- Carries one driven rear wheel of an 80 kg robot and lets it move 20 mm up and down.
- Datum: the pivot axis, at the wheel motor's mounting face. Distances run rearward, or inward to the frame.
- Pivot: a fixed 20 mm shaft. The frame's side plate lies 44 mm inward. Flanged bushes are 20 × 23 × 16.5, with 1.5 mm flanges.
- Axle: 17 mm in diameter, 158 mm rearward. The motor's shoulder bears on the mounting face.
- Damper: an M8 screw at 108 mm holds its eye, whose near side lies 14 mm inward.
- A plate 14 mm inward grips the axle's flats. Its M6 screw sits 27 mm behind the axle and takes 25 N m of motor torque.
- Wheel load: 185 N, 49.5 mm outside the mounting face; three times that in a bump.
- Needed: 100 a year, for left and right. Wet.

The damper and the motor leave 14 mm between them, so the arm is a 14 mm blade of 6061-T6. At the pivot a hub 36 mm across runs 42.3 mm inward and spreads the two bushes. With the inner bush's flange it ends 0.2 mm short of the side plate.

The blade is 26 mm high at its waist. In a bump, 555 N acts 50 mm behind the damper hole, which makes 28 N m, and in reverse the motor's 25 N m adds to it: 53 N m on 1,530 mm³, or 34.5 MPa. Wheel and damper, 56.5 mm outside and 17 mm inside its middle, then twist it with 49 N m, about 40 MPa. Both are low for this alloy.

Round the axle the blade widens to 38 mm, and a tail carries the torque screw, which takes 25 / 0.027 = 930 N.

It is milled from flat bar on two sides. The outline is the same above and below its middle, so one piece serves left and right.

The part in build123d (millimetres):

```python
"""Trailing arm."""

from functools import cache
from build123d import *

LEAD_IN = 0.5
TUBE = 25
PLATE = 4
RAIL_X = 140
END_PLAY = 0.2
DAMPER_EYE = 20
DAMPER_SPACER = 10
REAR_DAMPER_ARM = 108
TRAIL = 158
TRAIL_T = 14
TRAIL_BUSH_D = 23
TRAIL_FLANGE_T = 1.5
AXLE_D = 17
TORQUE_SCREW = 27
SIDE_PLATE_X = RAIL_X + TUBE / 2
TRAIL_IN = SIDE_PLATE_X + PLATE + DAMPER_SPACER + DAMPER_EYE
TRAIL_OUT = TRAIL_IN + TRAIL_T
TRAIL_HUB = TRAIL_OUT - (SIDE_PLATE_X + PLATE + END_PLAY + TRAIL_FLANGE_T)
X, Y, Z = Vector(1, 0, 0), Vector(0, 1, 0), Vector(0, 0, 1)
ADD = Mode.ADD
CUT = Mode.SUBTRACT
STANDING = (Align.CENTER, Align.CENTER, Align.MIN)


def at(origin, z=Z, x=None):
    """A place with its own z and x directions."""
    z = Vector(z).normalized()
    x = Vector(x) if x is not None else (X if abs(z.X) < 0.9 else Y)
    return Plane(origin=origin, z_dir=z, x_dir=x - z * x.dot(z)).location


def outline(points, radius=0, plane=Plane.XY):
    """A polygon with rounded corners; a third number in a point is that corner's radius."""
    if sum(a[0] * b[1] - a[1] * b[0] for a, b in zip(points, [*points[1:], points[0]])) < 0:
        points = points[::-1]
    with BuildSketch(plane) as sketch:
        Polygon(*[p[:2] for p in points], align=None)
        for p in points:
            if r := p[2] if len(p) > 2 else radius:
                fillet(sketch.vertices().sort_by_distance((*p[:2], 0))[0], r)
    return sketch.sketch


def prism(points, z0, z1, radius=0, plane=Plane.XY, mode=ADD):
    extrude(outline(points, radius, plane.offset(z0)), z1 - z0, dir=plane.z_dir, mode=mode)


def turned(profile, places=(Location(),), mode=ADD):
    """A half section of (radius, z), revolved about the z of each place."""
    body = revolve(outline(profile, plane=Plane.XZ), Axis.Z, mode=Mode.PRIVATE)
    with Locations(*places):
        add(body, mode=mode)


def rods(d, length, starts, along=Z, mode=ADD):
    with Locations(*[at(p, along) for p in starts]):
        Cylinder(d / 2, length, align=STANDING, mode=mode)


def holes(d, depth, starts, along=-Z):
    rods(d, depth, starts, along, CUT)


def bores(d, depth, starts, along=-Z, lead=LEAD_IN):
    """Holes with a lead-in or a countersink at the mouth."""
    turned([(0, 0), (d / 2 + lead, 0), (d / 2, lead), (d / 2, depth), (0, depth)], [at(p, along) for p in starts], CUT)


@cache
def make_trailing_arm():
    """x runs from the pivot to the axle; z = 0 is the face toward the wheel, and the hub stands inward."""
    tail = TRAIL + TORQUE_SCREW + 10
    half = [(REAR_DAMPER_ARM - 20, 13, 60), (TRAIL - 24, 13, 20), (TRAIL - 10, 19, 12), (TRAIL + 12, 19, 12), (tail, 9, 6)]
    with BuildPart() as arm:
        prism([(0, 17.5, 0), *half, *[(x, -y, r) for x, y, r in half[::-1]], (0, -17.5, 0)], 0, TRAIL_T)
        rods(36, TRAIL_HUB, [(0, 0, 0)])
        bores(TRAIL_BUSH_D, TRAIL_HUB / 2, [(0, 0, TRAIL_HUB)])
        bores(TRAIL_BUSH_D, TRAIL_HUB / 2, [(0, 0, 0)], Z)
        bores(AXLE_D, TRAIL_T, [(TRAIL, 0, 0)], Z)
        holes(8, TRAIL_T, [(REAR_DAMPER_ARM, 0, TRAIL_T)])
        holes(6, TRAIL_T, [(TRAIL + TORQUE_SCREW, 0, TRAIL_T)])
    return arm.part


result = make_trailing_arm()
```
